This housing joins a robot's upright first joint to its level second one. Heights are from the base's top, radii from the first axis.

- Below: the base's neck ends at 19.5, and the housing turns 0.5 mm above it. A rubber lip on the neck runs on the housing's foot and seals that gap.
- Reducer and motor plate: Ø142, ending at 66, held by twelve M5 × 45 from below on Ø132.
- Stator: Ø118, bonded, iron from 74 to 98, windings 7 mm longer at each end. Its leads rise to the boards through a 12 mm hole at radius 63, 90° clockwise from the second joint as seen from above.
- Brake, boards, heat bridge, cap pillars: M4 from above at 106, on about Ø128.
- Cap: its seal slopes from 121 at the back to 187 over the second joint.
- Second joint: axis at 105. Its 132.95 mm spigot seats at radius 88.5 and ends at 99.5, with twelve radial M4 and a 5 mm pin. Ring and band fit on Ø143.

Cables climb from the second joint to the boards. Either axis can bring 532 N m. Build 1,000 a year, for coolant mist.

One piece serves as motor case and link, so both joints' seats can be machined true to each other. A cored gravity die casting in A356 gives the T shape and the cable room. A solid billet would weigh about 12 kg.

The barrel is slightly crowned, Ø153 at the second axis. Its bore steps from 142 mm for the gear to 118 for the stator. That step is the shoulder that takes the twelve gear screws: 532 / (12 × 0.066) gives 672 N on each. The metal round the stator is about 17 mm thick, and the foundry has to feed it with a riser. At the foot the wall is down to 3 mm.

Above the windings a ledge at 106 carries brake, boards and pillars. A channel beside the stator lets the cables pass. The sloping rim has a 1.8 mm step and a spigot 2.2 mm high, which locate the cap's seal.

The model, in CadQuery:

```python
"""Shoulder housing."""

import math
import cadquery as cq

RUNNING_GAP = 0.5  # between links that turn on each other
LEAD_IN = 0.5
PITCH = {4: 0.7, 5: 0.8}
CLEARANCE = {4: 4.5}
SINK = 2.24  # ISO 10642 head over its thread
SUNK = 0.3  # countersunk heads lie this far under a round face
DRILL_POINT = 0.3  # length of a 118 degree point over its diameter

# the neck: the socket on which two links meet
NECK_D = 148  # the link's outside at the seam
NECK_LENGTH = 19.5
NECK_OUTSIDE = 143
NECK_BORE = 133
NECK_SEAT = 8.5  # where the bore ends in a shoulder, from the neck's root
NECK_SCREW, NECK_SCREWS = 4, 12
PIN_D, PIN_LENGTH = 5, 10  # the diamond pin, half in the shoulder and half in the spigot
# the middle of the overlap, unless the countersink would break the neck's end there
SCREW_Z = min((NECK_LENGTH + NECK_SEAT) / 2, NECK_LENGTH - 0.6 - SINK * NECK_SCREW / 2)
MOUTH_R = NECK_BORE / 2 - PIN_D - 2.5
BACK = min(-3, NECK_SEAT - 7)  # where the shoulder ends inside the link

# the drive: z along the axis, x toward the port
BARREL_D = 153
CROWN_D = 145
HEIGHT = 203
PORT_Z = 105
RIM = (121, 187)  # height of the housing's slanted rim, at the back and at the port
WALL = 5
ROOM_R = 70.2
GEAR_D = 142
STATOR_D = 118
TUBE_BORE = 26
LEAD_D = 12  # the way by which the motor's leads pass the ledge
GEAR_SCREW, GEAR_SCREW_LENGTH, GEAR_SCREWS, GEAR_CIRCLE = 5, 45, 12, 132
POST_SCREW, POSTS, POST_CIRCLE = 4, 4, 128
MOUNT_TURN = 25  # from a pillar on to a brake screw, and back to a standoff
BRIDGE_SCREW = 4
BRIDGE_SCREWS_AT, BRIDGE_SCREWS_APART = (-63, -3), 14
RIM_STEP, RIM_SPIGOT = 1.8, 2.2  # the step on a housing's rim and the spigot inside it, which seat the cap band
REACH = 80

FOOT_Z = NECK_LENGTH + RUNNING_GAP
ROLLER_Z = NECK_LENGTH - 1 + 14
SHOULDER_Z = ROLLER_Z + 25 + 3.5 + 5
WINDING = 7
IRON_TOP = SHOULDER_Z + 1 + WINDING + 24
LEDGE_Z = IRON_TOP + WINDING + 1


def polar(r, angle, z=0.0):
    return cq.Vector(r * math.cos(math.radians(angle)), r * math.sin(math.radians(angle)), z)


def angles(count):
    return [(k + 0.5) * 360 / count for k in range(count)]


def revolved(*points):
    """A solid of (radius, height) points, revolved about z."""
    return cq.Workplane("XZ").polyline(points).close().revolve(360, (0, 0, 0), (0, 1, 0))


def at_port(part):
    """Turns z into the port's axis and x upward, and sets the part on the port's face."""
    return part.rotate((0, 0, 0), (1, 0, 1), 180).translate((REACH, 0, PORT_Z))


def cutter(d, depth, tap=0, tap_depth=0, sink=0, ream=0):
    """What drill, tap and countersink take out, from z = 0 along +z."""
    r = (ream or d) / 2
    if tap:
        mouth = [(tap / 2, -1), (tap / 2, tap_depth), (r, tap_depth)]
    elif sink:
        mouth = [(sink / 2, -1), (sink / 2, 0), (r, sink / 2 - r)]
    else:
        mouth = [(r, -1)]
    return revolved((0, -1), *mouth, (r, depth), (0, depth + DRILL_POINT * d))


def tapped(size, depth):
    """A tapped hole: drilled three pitches deeper than its thread."""
    pitch = PITCH[size]
    return cutter(round(size - pitch, 2), depth + 3 * pitch, tap=size, tap_depth=depth)


def downward(tool):
    return tool.rotate((0, 0, 0), (1, 0, 0), 180)


def stud(size):
    return 2 * size


def neck_bores():
    screw = cutter(CLEARANCE[NECK_SCREW], (NECK_OUTSIDE - NECK_BORE) / 2 + 0.5, sink=SINK * NECK_SCREW)
    screw = screw.rotate((0, 0, 0), (0, 1, 0), -90).translate((NECK_OUTSIDE / 2 - SUNK, 0, SCREW_Z))
    pin = downward(cutter(PIN_D - 0.2, PIN_LENGTH / 2 + 1, ream=PIN_D))
    pin = pin.translate((0, (NECK_BORE - PIN_D) / 2 - 1.5, NECK_SEAT))
    screws = [screw.rotate((0, 0, 0), (0, 0, 1), a) for a in angles(NECK_SCREWS)]
    return [at_port(bore) for bore in screws + [pin]]


def barrel_r(z):
    """Radius of the slightly crowned barrel: widest at the port's axis."""
    end_r, end_z = (NECK_D / 2, FOOT_Z) if z < PORT_Z else (CROWN_D / 2, HEIGHT)
    return BARREL_D / 2 - (BARREL_D / 2 - end_r) * ((z - PORT_Z) / (end_z - PORT_Z)) ** 2


def port_blend(steps=48):
    """The port flows into the barrel: a loft from the port's round face to a saddle just under the barrel's skin."""
    r = NECK_D / 2
    up, down = RIM[1] - 1 - PORT_Z, min(r + 12, PORT_Z - FOOT_Z - 0.3)
    wrap = min(math.asin(2 * r / BARREL_D) + 0.25, math.radians(85))

    def rib(turn):
        across, high = math.sin(turn), math.cos(turn)
        z = PORT_Z + high * ((up + down) / 2 + (up - down) / 2 * high)
        outward = cq.Vector(math.cos(wrap * across), math.sin(wrap * across), 0)
        start = cq.Vector(REACH, r * across, PORT_Z + r * high)
        end = outward * (barrel_r(z) - 0.25) + cq.Vector(0, 0, z)
        way = cq.Vector(-1, 0, 0)
        bend = start + way * ((end - start).dot(outward) / way.dot(outward))
        return [start * (1 - t) ** 2 + bend * (2 * t * (1 - t)) + end * (t * t) for t in (k / 6 for k in range(7))]

    def loop(points):
        return cq.Wire.assembleEdges([cq.Edge.makeSpline(points, periodic=True, parameters=list(range(steps + 1)))])

    def sides(wires, ruled=False):
        return [f for f in cq.Solid.makeLoft(wires, ruled).Faces() if f.geomType() != "PLANE"]

    rows = list(zip(*(rib(math.pi + 2 * math.pi * k / steps) for k in range(steps))))
    loops = [loop(list(row)) for row in rows]
    inside = loop([cq.Vector(-5, 0.6 * p.y, PORT_Z + 0.6 * (p.z - PORT_Z)) for p in rows[-1]])
    faces = [
        cq.Face.makeFromWires(loops[0]),
        *sides(loops),
        *sides([loops[-1], inside], ruled=True),
        cq.Face.makeFromWires(inside),
    ]
    return cq.Solid.makeSolid(cq.Shell.makeShell(faces)).fix()


def housing_bores():
    reach = GEAR_SCREW_LENGTH - (SHOULDER_Z - ROLLER_Z) + 1.3
    gear_tap = tapped(GEAR_SCREW, reach)
    gear = [gear_tap.translate(polar(GEAR_CIRCLE / 2, a, SHOULDER_Z)) for a in angles(GEAR_SCREWS)]
    post_tap = downward(tapped(POST_SCREW, stud(POST_SCREW) + 1.6 * PITCH[POST_SCREW]))
    posts = [
        post_tap.translate(polar(POST_CIRCLE / 2, a + turn, LEDGE_Z))
        for a in angles(POSTS)
        for turn in (0, MOUNT_TURN, -MOUNT_TURN)
    ]
    bridge_tap = downward(tapped(BRIDGE_SCREW, stud(BRIDGE_SCREW)))
    x, y = BRIDGE_SCREWS_AT
    bridge = [bridge_tap.translate((x, y + side * BRIDGE_SCREWS_APART / 2, LEDGE_Z)) for side in (1, -1)]
    leads = downward(cutter(LEAD_D, LEDGE_Z - IRON_TOP + 1))
    leads = leads.translate((0, -((STATOR_D + LEAD_D) / 2 - 2), LEDGE_Z))
    return gear + posts + bridge + [leads] + neck_bores()


def housing_skin():
    side = [(barrel_r(z), z) for z in (FOOT_Z + (HEIGHT - FOOT_Z) * k / 6 for k in range(7))]
    barrel = (
        cq.Workplane("XZ")
        .moveTo(0, FOOT_Z)
        .lineTo(*side[0])
        .spline(side[1:], includeCurrent=True)
        .lineTo(0, HEIGHT)
        .close()
        .revolve(360, (0, 0, 0), (0, 1, 0))
    )
    return barrel.union(port_blend())


def housing_port_room():
    """The cored room in the port, and the channel by which the cables climb past the motor to the boards."""
    wide, gear = NECK_D / 2 - WALL - 1, GEAR_D / 2
    room = at_port(revolved(
        (0, NECK_LENGTH), (MOUTH_R, NECK_LENGTH), (MOUTH_R, BACK), (wide, BACK - 3), (wide, -REACH), (0, -REACH)))
    motor = revolved(
        (0, 0), (gear + 3, 0), (gear + 3, SHOULDER_Z + 2), (gear + 1, SHOULDER_Z + 6), (gear + 1, LEDGE_Z),
        (ROOM_R - 3, LEDGE_Z), (ROOM_R - 3, HEIGHT), (0, HEIGHT))
    channel = (
        cq.Workplane("YZ", origin=(STATOR_D / 2 + 4, 0, (PORT_Z + LEDGE_Z) / 2 + 2))
        .rect(TUBE_BORE + 4, LEDGE_Z - PORT_Z + 20)
        .extrude(gear - STATOR_D / 2)
        .edges("|X")
        .fillet(5)
    )
    return room.cut(motor).union(channel)


def make_housing():
    """T-shaped joint housing: the barrel is the motor's case, the port carries the next link."""
    gear, stator, socket = GEAR_D / 2, STATOR_D / 2, NECK_BORE / 2

    # the slanted plane of the rim, low at the back and high at the port
    rim = cq.Plane((0, 0, sum(RIM) / 2), (BARREL_D, 0, RIM[1] - RIM[0]), (RIM[0] - RIM[1], 0, BARREL_D))
    housing = housing_skin().cut(cq.Workplane(rim).rect(2 * HEIGHT, 2 * HEIGHT).extrude(HEIGHT))

    # the oval spigot runs a step's width inside the barrel, half way up the spigot
    back, side, front = (barrel_r(z) - RIM_STEP for z in (RIM[0], sum(RIM) / 2, RIM[1]))
    centre = RIM_SPIGOT / 2 * rim.xDir.z + (front - back) / 2 / rim.xDir.x
    spigot = (
        cq.Workplane(rim)
        .center(centre, 0)
        .ellipse((front + back) / 2 / rim.xDir.x, side)
        .extrude(RIM_SPIGOT * rim.zDir.z)
    )
    housing = housing.union(spigot)

    neck = revolved((0, -2), (NECK_OUTSIDE / 2, -2), (NECK_OUTSIDE / 2, NECK_LENGTH), (0, NECK_LENGTH))
    housing = housing.union(at_port(neck)).cut(housing_port_room())
    housing = housing.cut(at_port(revolved(
        (0, NECK_SEAT), (socket, NECK_SEAT), (socket, NECK_LENGTH - LEAD_IN),
        (socket + LEAD_IN + 0.2, NECK_LENGTH + 0.2), (0, NECK_LENGTH + 0.2))))

    # seats of gear and stator, and the ledge that carries brake, boards and cap
    housing = housing.cut(revolved(
        (0, FOOT_Z - 0.2), (gear + LEAD_IN + 0.2, FOOT_Z - 0.2), (gear, FOOT_Z + LEAD_IN), (gear, SHOULDER_Z),
        (stator + LEAD_IN, SHOULDER_Z), (stator, SHOULDER_Z + LEAD_IN),
        (stator, IRON_TOP), (stator - 1, IRON_TOP), (stator - 1, LEDGE_Z), (ROOM_R, LEDGE_Z), (ROOM_R, HEIGHT), (0, HEIGHT)))
    return housing.cut(cq.Compound.makeCompound([bore.val() for bore in housing_bores()]))


result = make_housing()
```
